A drill press table climbs its column on this toothed bar. When the table swings, the bar goes round the column with it. Heights start at the mouth of the lower lip.

- Column: 59.5 mm across.
- Two conical lips trap the bar's ends. Their mouths face each other 438 mm apart, are 68.4 mm across, and narrow to the column at 30° to its axis.
- Lift gear: 20 teeth, module 1.5, right-hand helix of 4.5°, 14 mm wide, pitch radius 15.05 mm. Its axis is 51.9 mm from the column's and works from 24.5 to 336.5 mm.
- The table's bracket pushes the bar round by a slot 15.6 mm wide, and leaves it room out to 39.85 mm from the column's axis.
- Load: 1,250 N along the bar, from table, work and thrust.
- Greased, but exposed to chips.
- Yearly need: 5,000.

This bar needs no screws, because its ends are caught under the lips. They are bevelled at 30° like the cones and reach about 5.5 mm inside. At 448.8 mm long it has 0.2 mm of float, so it can still slide round the column.

Bright C45 flat bar, 15 mm wide, fits the bracket's slot with 0.6 mm to spare. It isn't stocked 8.5 mm thick, so 15 × 10 mm bar is sawn and milled down by 1.5 mm on one side, and there the teeth are cut at 4.5° to match the gear's helix. They go on 9 mm below the gear's lowest working position and 19 mm above its highest, so the mesh is complete at both ends.

If one tooth takes the whole load at its tip, the root sees 1,250 × 3.4 / (14 × 3.6² / 6) = 140 MPa, which C45 carries. Induction hardening protects the flanks from grit in the grease. Under the teeth 5.1 mm of steel remains. That is enough, since the gear pushes the bar against the column behind it.

The model, in FreeCAD:

```python
"""Rack. Its back lies on x = 0 and its teeth point to +x, slanted to suit the gear.

z = 0 is its lower end, 5.5 below the mouth of the lower lip. BRACKET_Z and COLLAR_Z count from the bench, 90 below that mouth.
"""

import math
import FreeCAD as App
import Part
from FreeCAD import Vector

MODULE, PRESSURE_ANGLE, BACKLASH = 1.5, 20, 0.12
COLUMN_D = 59.5
BRACKET_Z = 284
COLLAR_Z = 528
BASE_H = 45
FOOT_H = 45
LIP_R, LIP_ANGLE = 34.2, 30  # conical lips in foot and collar trap the rack
RACK_W, RACK_T, RACK_LAND = 15, 8.5, 0.25
RACK_BACK = COLUMN_D / 2 + 0.1
RACK_TEETH = (-43, 30)  # gaps below and above the gear
WORM_D = 19
WORM_Z = 49
LIFT_TEETH = 20
LIFT_HELIX = 4.5
LIFT_PITCH = math.pi * MODULE / math.cos(math.radians(LIFT_HELIX))
LIFT_R = LIFT_TEETH * LIFT_PITCH / (2 * math.pi)
LIFT_Z = WORM_Z - WORM_D / 2 - LIFT_R


def tan(angle):
    return math.tan(math.radians(angle))


def outline(points, y):
    """A closed outline of (x, z) points at the given y."""
    corners = [Vector(x, y, z) for x, z in points]
    return Part.Face(Part.makePolygon(corners + corners[:1]))


def rack_gaps(line, places, y):
    """Tooth gaps that open toward +x, with their pitch line at x = line and their middles at z = places."""
    half = math.pi * MODULE / 4 + BACKLASH / 2
    root, top = -1.25 * MODULE, 1.1 * MODULE
    corners = [(u, side * (half + u * tan(PRESSURE_ANGLE))) for u, side in ((root, -1), (top, -1), (top, 1), (root, 1))]
    return [outline([(line + u, place + v) for u, v in corners], y) for place in places]


RACK_TUCK = (LIP_R - math.hypot(RACK_W / 2, RACK_BACK + RACK_LAND)) / tan(LIP_ANGLE)  # how far its ends go under the lips
RACK_Z = BASE_H + FOOT_H - RACK_TUCK
RACK_L = round(COLLAR_Z + RACK_TUCK - RACK_Z - 0.2, 1)

bevel = (RACK_T - RACK_LAND) / tan(LIP_ANGLE)
mesh = BRACKET_Z + LIFT_Z - RACK_Z
profile = outline([(0, 0), (RACK_LAND, 0), (RACK_T, bevel), (RACK_T, RACK_L - bevel), (RACK_LAND, RACK_L), (0, RACK_L)], -RACK_W / 2)
rack = profile.extrude(Vector(0, RACK_W, 0))
gaps = rack_gaps(RACK_T - MODULE, [mesh + k * LIFT_PITCH - RACK_W * tan(LIFT_HELIX) for k in range(*RACK_TEETH)], -RACK_W)
slant = Vector(0, 2 * RACK_W, 2 * RACK_W * tan(LIFT_HELIX))
rack = rack.cut([gap.extrude(slant) for gap in gaps])

result = rack
Part.show(result)
```
